The innermost of three nested shafts takes a motor's torque through a robot's forearm to a bevel gear in the wrist.

- Datum: the rear face of the front ball bearing; forward is positive.
- Front bearing 6202: bore 15 mm, from 0 to 11.
- Bevel gear: bore 15 mm, keyed for 5 x 5 x 16, from 12 to 33.5. Shims fill 11 to 12 and 33.5 to 34.5. The gear comes off for shimming.
- Two needle bearings, centred at −97 and −830, have no inner rings: 18 mm rollers' bore, 16 mm wide.
- The surrounding shaft is 22 mm inside.
- Motor coupling: front end at −928, 18 mm bore, keyed for 6 x 6 x 18, open 105 mm deep.
- Torque 9.5 N m, peak 18, at up to 3,000 rpm without whirling.
- The shaft must be located both ways at the front bearing. 400 a year.

The needles run straight on the shaft, so it needs a hard, ground surface at two places far apart. Bought hardened shafting of 18 mm has that along its whole length. Only the ends are worked.

Whirling decides the diameter. Between the needles the span is 733 mm, and for a solid 18 mm bar the first critical speed is about 4,100 rpm, over a third above 3,000.

- The nose is turned to 15 mm for 39 mm. Its shoulder lies at −1, and a steel ring 1 mm thick fills the gap to the bearing.
- A circlip groove at 34.5 mm holds gear, shims and bearing toward that shoulder. It stops the shaft from moving back; the shoulder, through the ring, stops it from moving forward.
- The rear 28 mm is 0.05 mm smaller and slides into the coupling.
- Each end has a round-ended keyway.

The bearing and the gear settle two sizes of the nose:

- The shoulder is too low to meet the bearing itself. Its chamfer leaves it flat only to 17 mm across, the rounding of the bearing's corner can reach as far, and a 6202 wants about 19 mm. Without the ring the shaft would not be surely located forward. The ring is 15.1 mm inside and 19 mm outside, and its bore is bevelled 0.3 mm at both ends to clear a rounding of 0.2 mm in the shaft's corner. It can't pass the needles, so it goes on from the front, after the shaft and before the bearing. The brief has no such ring: the designer of the wrist drive is asked to add it.
- The bearing's seat is 15.01 mm, a press fit. Along the whole nose that would be a press fit for the gear too, and the gear would not come off by hand for shimming. So from 12 mm forward the nose is 14.95 mm; the step down lies under the shim.

At peak the plain 15 mm nose sees 16 × 18,000 / (π × 15³) = 27 MPa of shear, so even with the keyway's notch there is ample strength.

The model, in build123d:

```python
"""Centre shaft. z runs forward from its rear end; the brief's datum lies at z = 956."""

import math
from typing import NamedTuple
from build123d import *

FORE = (1, 0, 0)
FAR = (0, 1, 0)


class Bore(NamedTuple):
    """A milled round recess with a flat floor and a lead-in; rough is the hole that is there before."""
    out: tuple
    at: tuple
    d: float
    depth: float
    rough: float = 0
    lead: float = 1


class DowelSlot(NamedTuple):
    """The milled seat of a second dowel of diameter d. It points at the first dowel, so it clocks the piece and leaves their distance free."""
    out: tuple
    first: tuple
    at: tuple
    d: float
    depth: float


class Facing(NamedTuple):
    """A machined flat: round (d) or oblong (w, h); hole is what is open in its middle."""
    out: tuple
    at: tuple
    size: tuple
    hole: float = 0


class Keyway(NamedTuple):
    """A keyway on the +x side of a shaft of diameter d, with its middle at z."""
    d: float
    z: float
    key: tuple


FOREARM_L = 1220
STOCK = 3  # machining stock on castings
LEAD = 0.5  # lead-in chamfer
TIGHT = 0.02  # interference of a press fit
FINE_SEAT = TIGHT / 4
PLAY = 0.05
PITCH = {3: 0.5, 4: 0.7, 5: 0.8, 6: 1, 8: 1.25, 10: 1.5, 12: 1.75, 16: 2, 20: 2.5}  # ISO 261 coarse
KEY_5 = (5, 5, 16, 3, 2.3)
KEY_6 = (6, 6, 18, 3.5, 2.8)
BEARING_6202 = (15, 35, 11)
NEEDLE_BEARING = (18, 24, 16)
CIRCLIP_15 = (14.3, 1, 2.2, 3.3)
SLOT_PLAY, SLOT_TRAVEL = 0.02, 2  # what a dowel's slot is wider and longer than the dowel


def clip_groove(start, stop, r=7.5 + FINE_SEAT):
    """The corners of a circlip's groove in a 15 mm seat."""
    return [(r, start), (CIRCLIP_15[0] / 2, start), (CIRCLIP_15[0] / 2, stop), (r, stop)]


SHAFT_4_X, SHAFT_5_X, SHAFT_6_X = (276, 878), (244, FOREARM_L - 38 - BEARING_6202[2]), (215, FOREARM_L - 11)
SHAFT_6_D = NEEDLE_BEARING[0]
SEAT_L = 28
SHAFT_4_L, SHAFT_5_L, SHAFT_6_L = (end - start for start, end in (SHAFT_4_X, SHAFT_5_X, SHAFT_6_X))
RING_T = 1  # a steel ring between shoulder and bearing, as the shoulder alone is too low for it
SHAFT_6_NOSE = 38 + RING_T
MITRE_R = 7.5 - PLAY / 2  # the gear slides on by hand
NOSE_STEP = (SHAFT_6_L - 27, SHAFT_6_L - 26)  # from the bearing's front face to the gear's back, under the shim
SHAFT_6_GROOVE = (SHAFT_6_L - 3.5, SHAFT_6_L - 2.4)
SHAFT_6 = [(0, 0), (SHAFT_6_D / 2 - PLAY / 2, 0, LEAD), (SHAFT_6_D / 2 - PLAY / 2, SEAT_L), (SHAFT_6_D / 2, SEAT_L), (SHAFT_6_D / 2, SHAFT_6_L - SHAFT_6_NOSE, LEAD), (7.5 + FINE_SEAT, SHAFT_6_L - SHAFT_6_NOSE),
           (7.5 + FINE_SEAT, NOSE_STEP[0]), (MITRE_R, NOSE_STEP[1]), *clip_groove(*SHAFT_6_GROOVE, MITRE_R), (MITRE_R, SHAFT_6_L, LEAD), (0, SHAFT_6_L)]
SHAFT_6_KEYS = [Keyway(SHAFT_6_D, SEAT_L / 2, KEY_6), Keyway(15, SHAFT_6_L - 15, KEY_5)]


def end(x):
    return Plane.YZ.offset(x)


def facing(out, at):
    """The plane at a point whose z points out of the metal."""
    return Plane(at, FAR if abs(out[0]) == 1 else FORE, out)


def outline(points, chamfered=False):
    """A face through corners (u, v) or (u, v, size): the size rounds the corner, or chamfers it."""
    corners = [Vector(p[0], p[1]) for p in points]
    spans = []
    for k, p in enumerate(points):
        here = corners[k]
        back, onward = (corners[k - 1] - here).normalized(), (corners[(k + 1) % len(points)] - here).normalized()
        half = math.radians(back.get_angle(onward)) / 2
        size = p[2] if len(p) > 2 else 0
        reach = size if chamfered else size / math.tan(half)
        crown = here + (back + onward).normalized() * (size / math.sin(half) - size) if size else here
        spans.append((here + back * reach, crown, here + onward * reach))
    edges = []
    for k, (first, crown, last) in enumerate(spans):
        if first != last:
            edges.append(Edge.make_line(first, last) if chamfered else Edge.make_three_point_arc(first, crown, last))
        edges.append(Edge.make_line(last, spans[(k + 1) % len(spans)][0]))
    face = Face(Wire(edges))
    return face if face.normal_at().Z > 0 else -face


def turned(profile):
    """The half section (r, z, chamfer) of a turned piece, to be revolved about Z."""
    return Plane.XZ * outline(profile, chamfered=True)


def core_diameter(holes):
    """The drill for a hole: d less the pitch if it is tapped."""
    return round((holes.d - (holes.pitch or PITCH[holes.d])) * 20 + 0.01) / 20 if holes.thread else holes.d


def cutters(cut):
    """The metal that a machining feature takes away."""
    if isinstance(cut, Facing):
        place = facing(cut.out, cut.at)
        if len(cut.size) == 1:
            return [Solid.make_cylinder(cut.size[0] / 2, 2 * STOCK, place)]
        return [Solid.make_box(*cut.size, 2 * STOCK, place.shift_origin(place.from_local_coords((-cut.size[0] / 2, -cut.size[1] / 2, 0))))]
    if isinstance(cut, DowelSlot):
        with BuildSketch(Plane(cut.at, Vector(cut.first) - Vector(cut.at), cut.out), mode=Mode.PRIVATE) as slot:
            SlotCenterToCenter(SLOT_TRAVEL, cut.d + SLOT_PLAY)
        return [Solid.extrude(slot.sketch.face(), -cut.depth * Vector(cut.out))]
    r = cut.d / 2
    if isinstance(cut, Bore):
        mouth = [(r, -cut.lead), (r + cut.lead, 0), (r + cut.lead, 0.5)] if cut.lead else [(r, 0.5)]
        profile, places = [(0, -cut.depth), (r, -cut.depth), *mouth, (0, 0.5)], [cut.at]
    else:
        core = core_diameter(cut) / 2
        point = core / math.tan(math.radians(cut.point / 2)) if 2 * core <= 25 else 0  # larger drills are flat
        profile = [(0, -cut.depth - point), (core, -cut.depth)] + ([(core, -cut.thread), (r, -cut.thread)] if cut.thread and cut.thread < cut.depth else [(r, -cut.depth)] * bool(cut.thread))
        profile += [(r, -cut.sink[1]), (cut.sink[0] / 2, -cut.sink[1]), (cut.sink[0] / 2, 6), (0, 6)] if cut.sink else [(r, 0.5), (0, 0.5)]
        places = cut.at
    tool = Solid.revolve(turned(profile), 360, Axis.Z)
    return [facing(cut.out, at).location * tool for at in places]


def machine(cuts):
    """Cuts faces, bores and holes into the part that is being built."""
    for cut in cuts:
        add(cutters(cut), mode=Mode.SUBTRACT)


def shaft_keyways(keyways):
    """Slots with round ends, sunk into a shaft from +x."""
    with BuildPart() as slots:
        for way in keyways:
            with BuildSketch(end(way.d / 2 - way.key[3])):
                with Locations((0, way.z)):
                    SlotOverall(way.key[2], way.key[0], rotation=90)
            extrude(amount=way.key[1])
    return slots.part


profile = SHAFT_6
cuts = ()
keyways = SHAFT_6_KEYS

with BuildPart() as piece:
    revolve(turned(profile), Axis.Z)
    machine(cuts)
    if keyways:
        add(shaft_keyways(keyways), mode=Mode.SUBTRACT)

result = piece.part
```
